This is the outer wall of the right track bay. It carries the outer ends of three axles and the right handle. Positions are from the glass under the robot's middle: x forward, y out to the right, z up.

- End beams: inner faces at x ±306, with M5 clearance holes at y 301, z 88 and 110.
- The faces it is clamped against lie at y 315.3: an M10 stud at x 0, z 79, and the idler's M8 bolt at x −240, z 55, which slides 7 forward and 4 back. An M6 bolt at x −273, z 55 locks its tensioner.
- Drive shaft Ø12 at x 245, z 55, in a flange bearing outside, with two M6 bolts 48 apart in x.
- Handle: two M5 screws from below at x ±60, y 327.
- Deck: underside at z 124.5, skirt at y 334.5.
- Track: y 250 to 310, 55 in radius round the wheels.

Loads: 200 N up on the handle, 160 N on the drive bearing. Wet and gritty. 400 a year.

One folded sheet can reach all these faces. I choose 5052-H32, 2.66 mm thick, laser cut, bent and powder coated.

The web's inner face is at y 315.3, against the clamping faces, and 5.3 mm from the track. Top and bottom flanges turn outward to y 332. The top one supports the deck and takes the handle's screws; matching holes in the lower flange let a key through. Each screw pulls 100 N at 9 mm from the web, about 19 MPa over 40 mm of flange.

Tabs at both ends turn inward to meet the beams. They start at z 80, because at axle height the track comes within 3.3 mm of the front tab's plane and, with the idler pulled back, within 4.3 mm of the rear one's. Above z 80 more than 9 mm remains.

The idler's slot is 9 × 20 mm for its 11 mm of travel. The sheet is too thin for good M5 and M6 threads, so those holes take clinch nuts.

The model, in FreeCAD:

```python
"""Right side plate. x is forward and z up from the glass, but y points left here, so the plate lies at negative y."""

import math
import FreeCAD as App
import Part
from FreeCAD import Vector

PLATE = 2.66
THIN = 1.52
CORNER_GAP = 0.5  # the web below the tabs and the flanges stop this far short of each end beam
CLEAR = {3: 3.4, 4: 4.5, 5: 5.5, 6: 6.6, 8: 9, 10: 11}
CLINCH = {5: (6.4, 8.7, 2), 6: (8.7, 11, 4)}  # hole, body, height
B6001 = (12, 28, 8, 17.1)
DECK_Z, FRAME_LOW = 126, 30
FRAME_TOP = DECK_Z - THIN
BAY_X = 306
SIDE_Y, SIDE_EDGE = 318, 332
SIDE_TAB, SIDE_TAB_LOW = 26, 80  # the end tabs start above the axles, where the track curves away from them
SIDE_IN = SIDE_Y - PLATE
HANDLE_Y = 327
HANDLE_SPAN = 120
AXLE_Z = 55
WHEEL_X = 245
WHEEL_BASE = 485
IDLER_X = WHEEL_X - WHEEL_BASE  # pulled right back, the tread stays 7 clear of the rear beam
TIE_Z = 79
TENSION_LOCK = 33
TENSION_SLACK, TENSION_PULL = 7, 4  # the idler's travel forward and back, to set the track's tension
TENSION_RUN, TENSION_MIDDLE = TENSION_SLACK + TENSION_PULL, (TENSION_SLACK - TENSION_PULL) / 2
UNIT_BOLTS = 48
X, Y, Z = Vector(1, 0, 0), Vector(0, 1, 0), Vector(0, 0, 1)


def outline(corners):
    """A face through square corners (point, radius)."""
    arcs = []
    for (before, _), (p, r), (after, _) in zip(corners[-1:] + corners[:-1], corners, corners[1:] + corners[:1]):
        a, b = (before - p).normalize(), (after - p).normalize()
        arcs.append((p + a * r, p + (a + b) * (r * (1 - math.sqrt(0.5))), p + b * r, r))
    edges = []
    for (start, crown, end, r), following in zip(arcs, arcs[1:] + arcs[:1]):
        if r > 0:
            edges.append(Part.Arc(start, crown, end).toShape())
        edges.append(Part.makeLine(end, following[0]))
    return Part.Face(Part.Wire(edges))


def channel(p, t):
    """Section of sheet folded square at p[1] and p[2]: its outer face follows the four points."""
    leg, across = (p[0] - p[1]).normalize() * t, (p[2] - p[1]).normalize() * t
    near = [(p[0], 0), (p[1], 2 * t), (p[2], 2 * t), (p[3], 0)]
    far = [(p[3] - across, 0), (p[2] - across + leg, t), (p[1] + across + leg, t), (p[0] + across, 0)]
    return outline(near + far)


def block(xs, ys, zs):
    return Part.makeBox(xs[1] - xs[0], ys[1] - ys[0], zs[1] - zs[0], Vector(xs[0], ys[0], zs[0]))


def web_hole(d, x, z):
    """Cutter for a hole through the web."""
    return Part.makeCylinder(d / 2, PLATE + 2, Vector(x, SIDE_IN - 1, z), Y)


def web_slot(length, width, x, z):
    """Cutter for a round-ended slot through the web, along x."""
    y, r, half = SIDE_IN - 1, width / 2, (length - width) / 2
    a, b = Vector(x - half, y, z - r), Vector(x + half, y, z - r)
    c, d = Vector(x + half, y, z + r), Vector(x - half, y, z + r)
    wire = Part.Wire([
        Part.makeLine(a, b),
        Part.Arc(b, Vector(x + half + r, y, z), c).toShape(),
        Part.makeLine(c, d),
        Part.Arc(d, Vector(x - half - r, y, z), a).toShape(),
    ])
    return Part.Face(wire).extrude(Y * (PLATE + 2))


def make_left_side_plate():
    x0, x1 = -BAY_X + 3 * PLATE, BAY_X - 3 * PLATE
    section = [(SIDE_EDGE, FRAME_TOP), (SIDE_IN, FRAME_TOP), (SIDE_IN, FRAME_LOW), (SIDE_EDGE, FRAME_LOW)]
    plate = channel([Vector(x0, y, z) for y, z in section], PLATE).extrude(X * (x1 - x0))

    z0, z1 = SIDE_TAB_LOW, FRAME_TOP - 2 * PLATE - 1
    section = [(BAY_X, SIDE_Y - SIDE_TAB), (BAY_X, SIDE_Y), (-BAY_X, SIDE_Y), (-BAY_X, SIDE_Y - SIDE_TAB)]
    tabs = channel([Vector(x, y, z0) for x, y in section], PLATE).extrude(Z * (z1 - z0))

    span = (CORNER_GAP - BAY_X, BAY_X - CORNER_GAP)
    parts = [tabs, block(span, (SIDE_IN, SIDE_Y), (FRAME_LOW + 2 * PLATE, SIDE_TAB_LOW - PLATE))]
    for z in (FRAME_LOW, FRAME_TOP - PLATE):
        parts.append(block(span, (SIDE_Y + PLATE, SIDE_EDGE), (z, z + PLATE)))
    plate = plate.multiFuse(parts).removeSplitter()

    # each side screw's cutter runs through both end tabs
    cutters = [Part.makeCylinder(CLINCH[5][0] / 2, 2 * BAY_X + 2, Vector(-BAY_X - 1, 301, z), X) for z in (88, 110)]
    cutters.append(web_hole(CLEAR[10], 0, TIE_Z))
    cutters.append(web_hole(B6001[0] + 4, WHEEL_X, AXLE_Z))
    for x in (WHEEL_X - UNIT_BOLTS / 2, WHEEL_X + UNIT_BOLTS / 2, IDLER_X - TENSION_LOCK):
        cutters.append(web_hole(CLINCH[6][0], x, AXLE_Z))
    cutters.append(web_slot(CLEAR[8] + TENSION_RUN, CLEAR[8], IDLER_X + TENSION_MIDDLE, AXLE_Z))
    for x in (-HANDLE_SPAN / 2, HANDLE_SPAN / 2):
        # a key passes through the lower flange
        cutters.append(Part.makeCylinder(CLEAR[5] / 2, FRAME_TOP - FRAME_LOW + 2, Vector(x, HANDLE_Y, FRAME_LOW - 1), Z))
    return plate.cut(cutters).removeSplitter()


result = make_left_side_plate().mirror(Vector(0, 0, 0), Y)
Part.show(result)
```
